- Closes the outer end of a turning bearing sleeve against sand, and clamps the bearings inside it.
- All distances are outward from the outer bearing's face.
- The sleeve's bore is 21.99 mm up to 0.5 mm, opens to 24 mm at 1 mm, and is threaded M24 x 1 from 3 mm to its end at 11 mm.
- Press on the bearing's outer ring only. The inner ring, and a nut 15 mm across its corners, stand still while the cap turns.
- The fixed axle reaches 12.5 mm.
- A plate of 28.3 mm bore, fitted round the sleeve, must come off without disturbing this part.
- It may stand out to 20 mm.
- It must undo in camp with a simple tool, and not snag on brush.
- Ten a year, for salt fog and sand.

One turned piece can be seal and clamp at once. A hollow nose, 21.8 mm outside and 19 mm inside, enters the bearing bore and bears on the outer ring. The 19 mm hollow leaves 2 mm round the nut's corners, and its roof is 1 mm beyond the axle's end.

Behind the nose comes the M24 x 1 thread, with a 2 mm relief under the head so that it screws fully home. The head's underside is at 11.5 mm and the sleeve ends at 11 mm. That half millimetre makes sure the nose clamps the bearing before the head touches anything.

The head is 28 mm across, so the plate slides off over it. A smooth crown has nothing to catch brush, so the tool grips two blind holes, 2.5 mm wide and deep, 23 mm apart. They lie over the solid rim, not over the 2.5 mm roof.

The material is 6061 aluminium, light and easily threaded, red anodised against salt.

The model, in build123d:

```python
"""Dust cap. Z points outward; the bearing's face, from which the brief measures, lies at z = 5."""

from build123d import *

LEAD_IN, EDGE = 0.5, 0.3
BEARING_W = 7
BEARING_ZS = (-27, -2)
BEARINGS_END = BEARING_ZS[1] + BEARING_W
RING_D, RING_BORE = 21.8, 19  # what bears on the outer rings
SLEEVE_D = 28
CAP_THREAD, CAP_PITCH, CAP_THREAD_START, CAP_RELIEF = 24, 1, 9, 2  # M24 x 1
CAP_UNDER, CAP_ROOF, CAP_TOP = 16.5, 18.5, 21
CAP_ROOT = CAP_THREAD - 1.5 * CAP_PITCH
CAP_PINS, CAP_PIN_D, CAP_PIN_DEPTH = [(-11.5, 0), (11.5, 0)], 2.5, 2.5  # for a pin spanner


def turned(*outline):
    """A body of revolution about Z from (diameter, z) corners."""
    with BuildPart() as body:
        with BuildSketch(Plane.XZ):
            Polygon(*[(d / 2, z) for d, z in outline], align=None)
        revolve(axis=Axis.Z)
    return body.part


with BuildPart() as cap:
    add(turned(
        (0, CAP_ROOF), (RING_BORE, CAP_ROOF), (RING_BORE, BEARINGS_END), (RING_D - 2 * EDGE, BEARINGS_END), (RING_D, BEARINGS_END + EDGE),
        (RING_D, CAP_THREAD_START), (CAP_ROOT, CAP_THREAD_START), (CAP_THREAD, CAP_THREAD_START + 0.75 * CAP_PITCH),
        (CAP_THREAD, CAP_UNDER - CAP_RELIEF), (CAP_ROOT, CAP_UNDER - CAP_RELIEF), (CAP_ROOT, CAP_UNDER),
        (SLEEVE_D, CAP_UNDER), (SLEEVE_D, CAP_TOP - LEAD_IN), (SLEEVE_D - 2 * LEAD_IN, CAP_TOP), (0, CAP_TOP),
    ))
    with Locations((0, 0, CAP_TOP)), Locations(*CAP_PINS):
        Hole(CAP_PIN_D / 2, CAP_PIN_DEPTH)

result = cap.part
```
